- The ring that a camera head's motor walks round to roll the head. If someone forces the head, it must slip at about 0.75 N m.
- Datum: the friction face of a fixed hub's flange, 35 mm across. Forward is positive; the hub's barrel ahead of it is 24.99 mm.
- Two nested disc springs, 39.6 x 25.5 x 0.5, push toward the flange from a seat at 2.6. Their inner edge stands on it: the back of a fixed plate, 30 across and 2 thick. Together they give 220 N at a height of 1.35.
- Pinion: 18 teeth, module 0.6, from 1.6 to 4.6, axis 27.9 off centre. Its motor gives 0.12 N m.
- A plate that turns with the head lies 0.4 behind the datum, a circuit board 9.6 ahead.
- Greased, friction about 0.1; dry gas round it.
- 240 a year.

The pinion's distance sets 75 teeth, and with them 0.12 x 75 / 18 = 0.5 N m of drive before losses. That stays below the slip torque.

The gear is its own clutch disc. It is 4.6 mm thick, level with the pinion's front. A recess 40.4 mm across and 3.35 mm deep takes the springs and leaves a 1.25 mm web, which they press onto the flange. The web drags at 15 mm radius on the flange. The springs press on the web at 19.8 mm but stand on their seat at 12.75 mm, so with equal friction they slip on the seat first: 220 x 0.1 x 27.75 mm = 0.61 N m. That is above the motor's 0.5 N m, but 0.14 N m short of the 0.75 asked for. The clutch needs stronger springs, 135 N each at the same height, which a steeper cone in the same gauge gives: 270 x 0.1 x 27.75 mm = 0.75 N m. Friction in grease varies, so the slip torque needs measuring on a first clutch before the batch is made.

Under the tooth roots 1.55 mm of rim remains. At slip a tooth carries only 33 N, so brass is strong enough, and it runs well on a steel hub. The blank is turned from bar, then hobbed. Its bore is 25.04 mm, a free fit on the barrel.

The model, in FreeCAD:

```python
"""Roll gear. Turns on the fixed hub when the head is forced round; two nested springs lie in its recess.

Z runs rearward along the roll axis; the flange's friction face, the datum, is at z = 67.1.
"""

import math
import FreeCAD as App
import Part
from FreeCAD import Vector

SLIP = 0.04  # added to the bore, so that the gear turns freely on the hub's barrel
SPINDLE_D = 25
ROLL_GEAR_FACE = 62.5
ROLL_GEAR_T = 4.6
ROLL_SPRING = (39.6, 25.5, 0.5, 0.85)
CLUTCH_PLATE_T = 2
ROLL_SPRING_SEAT = ROLL_GEAR_FACE + CLUTCH_PLATE_T
MODULE = 0.6
ROLL_TEETH = 75
BACKLASH = 0.06


def polar(radius, degrees, z):
    return Vector(radius * math.cos(math.radians(degrees)), radius * math.sin(math.radians(degrees)), z)


def involute(teeth, module, radius, backlash):
    """Half the angle that a 20 degree tooth spans at this radius."""
    pitch, inv = module * teeth / 2, lambda a: math.tan(a) - a
    base = pitch * math.cos(math.radians(20))
    return math.degrees((math.pi * module / 2 - backlash) / (2 * pitch) + inv(math.radians(20)) - inv(math.acos(min(base / radius, 1))))


def gear_outline(teeth, z):
    """Spur gear with a tooth on +X."""
    root, tip = MODULE * (teeth / 2 - 1.25), MODULE * (teeth / 2 + 1)
    radii, edges = (root, (root + tip) / 2, tip), []
    for k in range(teeth):
        rise, fall, following = (
            [polar(r, (k + n) * 360 / teeth + s * involute(teeth, MODULE, r, BACKLASH), z) for r in radii]
            for n, s in ((0, -1), (0, 1), (1, -1))
        )
        edges += [
            Part.Arc(*rise).toShape(),
            Part.LineSegment(rise[2], fall[2]).toShape(),
            Part.Arc(*fall[::-1]).toShape(),
            Part.LineSegment(fall[0], following[0]).toShape(),
        ]
    return Part.Face(Part.Wire(edges))


web = ROLL_SPRING_SEAT + sum(ROLL_SPRING[2:])
gear = gear_outline(ROLL_TEETH, ROLL_GEAR_FACE).extrude(Vector(0, 0, ROLL_GEAR_T))

recess = Part.makeCylinder((ROLL_SPRING[0] + 0.8) / 2, web - ROLL_GEAR_FACE, Vector(0, 0, ROLL_GEAR_FACE))
gear = gear.cut(recess)

bore_r, lead = (SPINDLE_D + SLIP) / 2, 0.3
bore = Part.makeCylinder(bore_r, ROLL_GEAR_T, Vector(0, 0, ROLL_GEAR_FACE))
mouth = Part.makeCone(bore_r, bore_r + lead, lead, Vector(0, 0, ROLL_GEAR_FACE + ROLL_GEAR_T - lead))
gear = gear.cut(bore).cut(mouth)

result = gear
Part.show(result)
```
